- Carries two thread pins in front of the cover of a bag closing head, and can be shifted sideways to trim the needle thread.
- Datum: the axis of a level 5 mm rail on which the block slides; it must clamp there. The cover's face is 16 mm behind it. Below the cover's edge the eye of the thread lever swings past behind the block once a stitch: it comes to 7.8 mm behind the rail's axis, and passes 5.6 mm below the strike-off pin.
- A second 5 mm rod, 12 mm above the rail, ends in the block: it enters from the left by 4.5 mm. It is clamped by a screw of its own in the support that holds the rail's left end; released there, it can be shifted with the block.
- Strike-off pin, 6 x 24, square to the cover, 14 mm above the rail. It must reach 8 mm out of the block toward the cover, and be adjustable in depth.
- Thread pin, 3 x 20, parallel to it, 6 mm below the rail and 14 mm farther right. It stands 5 mm out in front and stays fixed.
- Thread pull: 10 N.
- The clamps must be reachable from the front or from above.
- 400 a year.

Four holes in two directions and two clamps fit most simply into a plain block: 32 x 32 x 15 mm of S235, drilled, tumbled and blackened. No outside face needs a shape of its own.

The depth of 15 mm comes from the pins. The back lies 7 mm behind the rail, 9 mm from the cover, so the strike-off pin can stand out 8 mm with 1 mm to spare. The back must not come any nearer to the cover: the eye of the thread lever passes it with only 0.8 mm of air. The front lies 8 mm before the rail, which gives the M4 clamp screw about 5 mm of thread.

The rail's hole is 5.1 mm and goes right through. The upper rod gets a blind hole, 5 mm deep, so that it stops clear of the strike-off pin.

That pin slides in a reamed hole with 0.04 mm of play, held by a second M4 screw from above. The thread pin never moves, so its hole is reamed 0.015 mm under size and the pin is pressed in.

The model, in OpenSCAD:

```openscad
// Strike-off block.
//
// x runs to the right from the block's middle, y to the rear, z up; the rail's axis is at y = -38, z = 24.5.

$fn = 96;

PLAY = 0.04;
PIN_FIT = 0.015;
RODS_Y = -38;
RODS_Z = [24.5, 36.5];
ROD_D = 5;

STRIKE_OFF_PINS = [[6, -2, RODS_Z[1] + 2], [3, 12, 18.5]];  // diameter, x, z

eps = 0.01;

module strike_off_block() {
    r = (ROD_D + 0.1) / 2;
    fits = [PLAY, -PIN_FIT];

    difference() {
        translate([-16, -46, 15.5]) cube([32, 15, 32]);

        // rod holes: one through, one blind with a drill point
        translate([-16 - eps, RODS_Y, RODS_Z[0]])
            rotate([0, 90, 0]) cylinder(h = 32 + 2 * eps, r = r);
        translate([-16, RODS_Y, RODS_Z[1]])
            rotate([0, 90, 0])
                rotate_extrude()
                    polygon([[0, -eps], [r, -eps], [r, 5], [0, 5 + r * tan(20)]]);

        // reamed pin holes
        for (i = [0 : len(STRIKE_OFF_PINS) - 1]) {
            pin = STRIKE_OFF_PINS[i];
            translate([pin[1], -46 - eps, pin[2]])
                rotate([-90, 0, 0]) cylinder(h = 15 + 2 * eps, d = pin[0] + fits[i]);
        }

        // set screw holes, each into its bore
        translate([2, RODS_Y, RODS_Z[0]])
            rotate([90, 0, 0]) cylinder(h = 8 + eps, d = 4);
        translate([STRIKE_OFF_PINS[0][1], RODS_Y, STRIKE_OFF_PINS[0][2]])
            cylinder(h = 9 + eps, d = 4);
    }
}

strike_off_block();
```
